A shelf inside a tugger's cabinet carries the mast with the navigation laser. x from the centreline, y rearward from the chassis front.
- Six 30 mm posts hold it: inner faces at x ±286.5, centred on y 165 and 273, and front faces at y 330, centred on x ±225.
- Mast foot: 160 square at (0, 180), four M10 screws on a 130 square, a 90 x 40 opening for leads. The mast must return to the same place, and never back to front.
- A bracket in front: M6 screws at x ±95 and ±117, y 101.5. A sensor: M4 at x ±32, y 296.
- Cooling air and cables rise past the mast.
- The cabinet's cover: inner face at y 61.5, corners of radius 72.5 about (±240, 142).
- A 200 N pull, 860 mm above the shelf, from any side. 200 a year.

A sideways pull makes 200 x 0.86 = 172 N m at the mast's foot, half of it going to each side. I use a 10 mm S235 plate, 573 mm wide, welded to all six posts. Ten millimetres also gives the M10 screws a full diameter of thread.

Air and cables get two openings of 150 x 120 mm. At their inner edge 130 mm of plate remains for 55 N m, which makes 25 N/mm2. A 90 x 40 opening matches the mast's.

Two reamed 8 mm dowel holes place the mast, at (0, 120) and (24, 240). The second is off the centreline, so the foot won't go on the wrong way round.

The front corners are cut at 45 degrees over 40 mm. A square corner would stand 77 mm from the cover's centre of curvature and hit it.

The model, in OpenSCAD:

```openscad
// Mast shelf.

$fn = 96;

HALF = 320;
FRONT = 54;
REAR = 366;
// the cover's wall, and how far its front lies behind the cabinet's foremost face
WALL = 3.5;
LAYER = 4;
FACE_Y = FRONT + LAYER;
HOOD_INSET = 4.5;
TUBE = 30;
REAR_T = 1.5;
REAR_WALL_Y = REAR - HOOD_INSET;
FRAME_X = HALF - WALL - TUBE / 2;
REAR_POST_Y = REAR_WALL_Y - REAR_T - TUBE / 2;
FRAME_IN = FRAME_X - TUBE / 2;
SHELF_T = 10;
SHELF_FRONT = 80;
SHELF_WAY = [178, 240];
SHELF_WAY_SIZE = [150, 120];
COVER_BRACKET_HOLES = both([[11, 40]]);
HIGH_BRACKETS = [106, -106];
GYRO = [0, 296];
GYRO_HOLES = both([[32, 0]]);
MAST_Y = 180;
MAST_HOLES = grid(130, 130);
MAST_DOWELS = [[0, -60], [24, 60]];
MAST_WAY = [90, 40];

// The spots, then their mirror images across x = 0.
function both(spots) = concat(spots, [for (s = spots) [-s.x, s.y]]);

function grid(wide, high) = [for (i = [1, -1], k = [1, -1]) [i * wide / 2, k * high / 2]];

module rounded(radius) {
    offset(r = radius) offset(delta = -radius) children();
}

module bore(spots, diameter) {
    for (spot = spots) translate(spot) circle(d = diameter);
}

module window(spots, size, radius) {
    for (spot = spots) translate(spot) rounded(radius) square(size, center = true);
}

module outline() {
    half = [
        [FRAME_IN - 40, SHELF_FRONT],
        [FRAME_IN, SHELF_FRONT + 40],
        [FRAME_IN, REAR_POST_Y - TUBE / 2]
    ];
    rounded(10)
        polygon(concat(half, [for (i = [2, 1, 0]) [-half[i].x, half[i].y]]));
}

linear_extrude(SHELF_T)
    difference() {
        outline();
        window(both([SHELF_WAY]), SHELF_WAY_SIZE, 20);  // air and cables
        window([[0, MAST_Y]], MAST_WAY, 12);
        translate([0, MAST_Y]) {
            bore(MAST_HOLES, 10);
            bore(MAST_DOWELS, 8);
        }
        for (x = HIGH_BRACKETS)
            translate([x, FACE_Y + WALL]) bore(COVER_BRACKET_HOLES, 6);
        translate(GYRO) bore(GYRO_HOLES, 4);
    }
```
